This shaft turns a clockwork's torque into the steps of a walking toy. Datum: its middle, x along the axis.

- **Frame:** two 0.5 mm plates with inner faces at ±7 and 2.2 mm holes. They go on over the shaft's ends.
- **Driver:** a 50-tooth wheel, module 0.4, profile shift −0.3, at x 0.05 to 0.85, with its axis 12 mm away. The shaft turns five times as fast.
- **Output wheel:** 3 mm bore, 0.8 mm thick, seated from x 3 and fixed to the shaft.
- **Walking strips:** one at each end, centred at ±15.5, 0.8 mm thick with a 1.7 mm bore. They ride on circles of 2 mm radius, half a turn apart. A washer, 0.3 mm thick with a 1.7 mm bore, holds each on.
- **Walls:** at ±20.3.
- **Mainspring's cup:** fixed, 20.4 mm across, on the driver's axis, from x −7 to −1.2.

Normal torque is up to 7.4 N mm. A key forced backwards against a blocked strip gives 40 N mm. Oiled; 2,000 a year.

Cranked ends would not pass the plates' holes. So the shaft is turned straight, put into the frame, and then both ends are cranked in one die, which sets them half a turn apart. That needs a ductile steel: S235. The bends have a 3 mm radius on a 2.12 mm shaft, so they must be tried for cracks.

At 40 N mm a strip that is blocked with its crank square to it pushes back with 20 N. Some 8.25 mm from the plate's middle, that bends the 2.12 mm shaft at 175 MPa. At 1.6 mm it would see 410 MPa and yield, so only the crank pins are 1.6 mm. Their tips are flattened to 2.85 mm behind the washers.

Nearer a dead centre the lever is shorter and the push greater. Below 1.5 mm it passes 27 N, which takes the 2.12 mm shaft to its yield of 235 MPa: a key forced backwards there can bend it. No thickness rules that out, so an arrow at the keyhole must show the way to wind.

The 10-tooth pinion is hobbed on the shaft, with a shift of +0.3 to match the wheel and reduce undercut. Its end face stops the output wheel, which is pressed onto a knurled 3.04 mm seat. The 20 N on its teeth in that same case comes close to yield, and is to be tested.

The model, in build123d:

```python
"""Crankshaft. Once the frame is riveted, one die cranks both ends, so that they stand half a turn apart. Here it lies along z, which is the brief's x."""

from math import acos, cos, degrees, pi, radians, sin, tan
from build123d import *

LAP = 0.05  # play between a crank's shoulder and its strip
ROD_D = 1.6
FLAT_W, FLAT_T, FLAT_L = 2.85, 0.75, 1.6  # a crank pin's tip, squeezed flat
WASHER_T = 0.3
PLATE_X = 7
SHAFT_SHOULDER = PLATE_X - 0.12
PLAY, GRIP = 0.08, 0.04  # off a running shaft, and on a pressed one before it is knurled
POINT = 0.5
SEAT_LEAD = 0.6
SHOULDER_W = 0.2
MODULE = 0.4
PRESSURE_ANGLE = 20
BACKLASH = 0.04
PINION = (10, 0.3, 0.06)
PINION_FROM = -0.4
SECOND_X = 3
WHEEL_SEAT = 3
CRANKSHAFT_HOLE, THROW, CRANK_BEND_R = 2.2, 2, 3
PIN_X = 15.5
PIN_T = 0.8
CRANK_BEND = acos(1 - THROW / 2 / CRANK_BEND_R)
CRANK_FACE = PIN_X - PIN_T / 2 - LAP
CRANK_PIN_END = PIN_X + PIN_T / 2 + WASHER_T + 0.1
Y = Vector(0, 1, 0)
Z = Vector(0, 0, 1)
SIDES = (1, -1)
UP = (Align.CENTER, Align.CENTER, Align.MIN)


def polar(r, angle):
    return Vector(r, 0).rotate(Axis.Z, angle)


def turned(steps, start):
    """A shaft along z from start, through cylinders (diameter, to) and cones (diameter, diameter, to)."""
    with BuildPart(mode=Mode.PRIVATE) as shaft:
        for *d, to in steps:
            with Locations((0, 0, start)):
                Cone(d[0] / 2, d[1] / 2, to - start, align=UP) if d[1:] else Cylinder(d[0] / 2, to - start, align=UP)
            start = to
    return shaft.part


def pointed(steps, start, first=POINT, last=POINT):
    """The same steps, with a lead-in on each end."""
    (d0, _), (d1, end) = steps[0], steps[-1]
    return [(d0 - 2 * first, d0, start + first), *steps[:-1], (d1, end - last), (d1, d1 - 2 * last, end)]


def wire_end(plane, bent):
    """The tip of a crank pin beyond its washer."""
    with BuildPart(mode=Mode.PRIVATE) as end:
        with BuildSketch(plane):
            SlotOverall(FLAT_W, FLAT_T) if bent else Circle(ROD_D / 2)
        extrude(amount=FLAT_L)
    return end.part


def tip_d(gear):
    teeth, shift, topping = gear
    return MODULE * (teeth + 2 + 2 * shift) - 2 * topping


def gear_outline(gear):
    """Involute teeth, the first on +x."""
    teeth, shift, topping = gear
    pitch_r, alpha = MODULE * teeth / 2, radians(PRESSURE_ANGLE)
    base_r, tip_r = pitch_r * cos(alpha), tip_d(gear) / 2
    root_r = tip_r + topping - 2.25 * MODULE
    thick = MODULE * (pi / 2 + 2 * shift * tan(alpha)) - BACKLASH

    def half(r):
        roll = acos(min(base_r / r, 1))
        return degrees(thick / 2 / pitch_r + tan(alpha) - alpha - tan(roll) + roll)

    low = max(base_r, root_r)
    radii = (low, (low + tip_r) / 2, tip_r)
    with BuildSketch(mode=Mode.PRIVATE) as outline:
        with BuildLine():
            for k in range(teeth):
                at, step = k * 360 / teeth, 360 / teeth
                for side in SIDES:
                    ThreePointArc(*(polar(r, at + side * half(r)) for r in radii))
                    if low > root_r:
                        Line(polar(root_r, at + side * half(low)), polar(low, at + side * half(low)))
                ThreePointArc(*(polar(tip_r, at + side * half(tip_r)) for side in (-1, 0, 1)))
                ThreePointArc(*(polar(root_r, at + a) for a in (half(low), step / 2, step - half(low))))
        make_face()
    return outline.sketch


JOURNAL_D = CRANKSHAFT_HOLE - PLAY
CRANK_CONE = (JOURNAL_D - ROD_D) / 2
CRANK_FROM = CRANK_FACE - CRANK_CONE - 2 * CRANK_BEND_R * sin(CRANK_BEND)
CRANKSHAFT_BODY = [(JOURNAL_D, -SHAFT_SHOULDER), (CRANKSHAFT_HOLE + 2 * SHOULDER_W, PINION_FROM), (WHEEL_SEAT + GRIP, SHAFT_SHOULDER - SEAT_LEAD),
                   (WHEEL_SEAT + GRIP, CRANKSHAFT_HOLE + 2 * SHOULDER_W, SHAFT_SHOULDER)]


def crankshaft_steps():
    """The shaft as it is turned and put into the frame, with straight ends."""
    cone = CRANK_FROM + 2 * CRANK_BEND_R * CRANK_BEND
    end = cone + CRANK_CONE + CRANK_PIN_END - CRANK_FACE + FLAT_L + POINT / 2
    steps = [(ROD_D, -cone - CRANK_CONE), (ROD_D, JOURNAL_D, -cone), *CRANKSHAFT_BODY, (JOURNAL_D, cone), (JOURNAL_D, ROD_D, cone + CRANK_CONE), (ROD_D, end)]
    return pointed(steps, -end), -end


def crank():
    """The shaft's end at +z, cranked toward +x."""
    with BuildPart(mode=Mode.PRIVATE) as end:
        with BuildLine(Plane.XZ):
            middle = (THROW / 2, CRANK_FROM + CRANK_BEND_R * sin(CRANK_BEND))
            RadiusArc((0, CRANK_FROM), middle, CRANK_BEND_R)
            RadiusArc(middle, (THROW, CRANK_FACE - CRANK_CONE), -CRANK_BEND_R)
        with BuildSketch(Plane.XY.offset(CRANK_FROM)):
            Circle(JOURNAL_D / 2)
        sweep()
        with Locations((THROW, 0)):
            add(turned([(JOURNAL_D, ROD_D, CRANK_FACE), (ROD_D, CRANK_PIN_END)], CRANK_FACE - CRANK_CONE))
        add(wire_end(Plane((THROW, 0, CRANK_PIN_END), Y, Z), True))
    return end.part


bent = True

with BuildPart() as shaft:  # its pinion is cut on it
    if bent:
        add(turned([*CRANKSHAFT_BODY, (JOURNAL_D, CRANK_FROM)], -CRANK_FROM))
        with Locations(Rot(0, 0, 0), Rot(0, 180, 0)):
            add(crank())
    else:
        add(turned(*crankshaft_steps()))
    extrude(Pos(0, 0, PINION_FROM) * gear_outline(PINION), SECOND_X - PINION_FROM, dir=Z)

result = shaft.part
```
